Design the live pole that a robot presses against its charging dock. Each robot has two, one above the other at 44 mm pitch; that makes 600 a year.

The datum is the front face of an 11 mm thick plastic plate, on the pole's axis. The plate has an 11 mm bore there. A surround ahead of the plate, 38 mm wide and 8 mm high, will get a pocket to suit the pole. Behind the plate, a brass spacer with an M6 stud, 10 mm long and 13 mm across flats, takes the cable.

The dock's sprung finger lands within 8 mm of the axis and must touch before it meets the plastic. The pole carries 25 A for hours. Its clamping must not depend on the plastic, which creeps. Floor dust and disinfectant reach the face.

The pole should add only one joint to the current path, at the spacer. So pad and boss are one piece, milled from copper bar and nickel plated against disinfectant.

The pad is 28 x 20 mm, which covers the finger's 8 mm of error both ways and leaves 24 mm between the poles. It is 10 mm thick, so it stands 2 mm out of the surround. Four upright grooves, 1.5 mm wide and 0.5 mm deep, divide its face.

The boss is 10.8 mm across for the 11 mm bore, and 11.1 mm long. It ends 0.1 mm behind the plate, so the spacer tightens on copper and not on plastic. Round the M6 thread it still has 63 mm² of metal, or 0.4 A/mm². The thread is 12 mm deep for the 10 mm stud.

The part in CadQuery (millimetres):

```python
"""Charging contact. A ribbed pad, whose boss passes through the block to the terminal."""

import cadquery as cq

CONTACT = (28, 20, 10)
CONTACT_R = 2
CONTACT_RIBS, CONTACT_GROOVE = 5, (1.5, 0.5)
DOCK_BLOCK, DOCK_BORE, CONTACT_THREAD = (66, 84, 11), 11, (6, 12, 15)  # thread: size, tapped, drilled
CONTACT_BOSS = (DOCK_BORE - 0.2, DOCK_BLOCK[2] + 0.1)  # it stands proud of the block, so the terminal clamps metal alone
PITCH = {3: 0.5, 4: 0.7, 5: 0.8, 6: 1, 8: 1.25, 10: 1.5, 12: 1.75, 20: 1.5, 22: 1}

(d, tapped, drilled), (boss_d, boss_l) = CONTACT_THREAD, CONTACT_BOSS
contact = (
    cq.Workplane("XY")
    .box(*CONTACT, centered=(True, True, False))
    .edges("|Z")
    .fillet(CONTACT_R)
    .faces(">Z")
    .workplane()
    .rarray(CONTACT[0] / CONTACT_RIBS, 1, CONTACT_RIBS - 1, 1)
    .rect(CONTACT_GROOVE[0], CONTACT[1])
    .cutBlind(-CONTACT_GROOVE[1])
    .faces("<Z")
    .workplane()
    .circle(boss_d / 2)
    .extrude(boss_l)
    .faces("<Z")
    .workplane()
    .hole(d, tapped)
    .faces("<Z")
    .workplane()
    .hole(d - PITCH[d], drilled)
)

result = contact
```
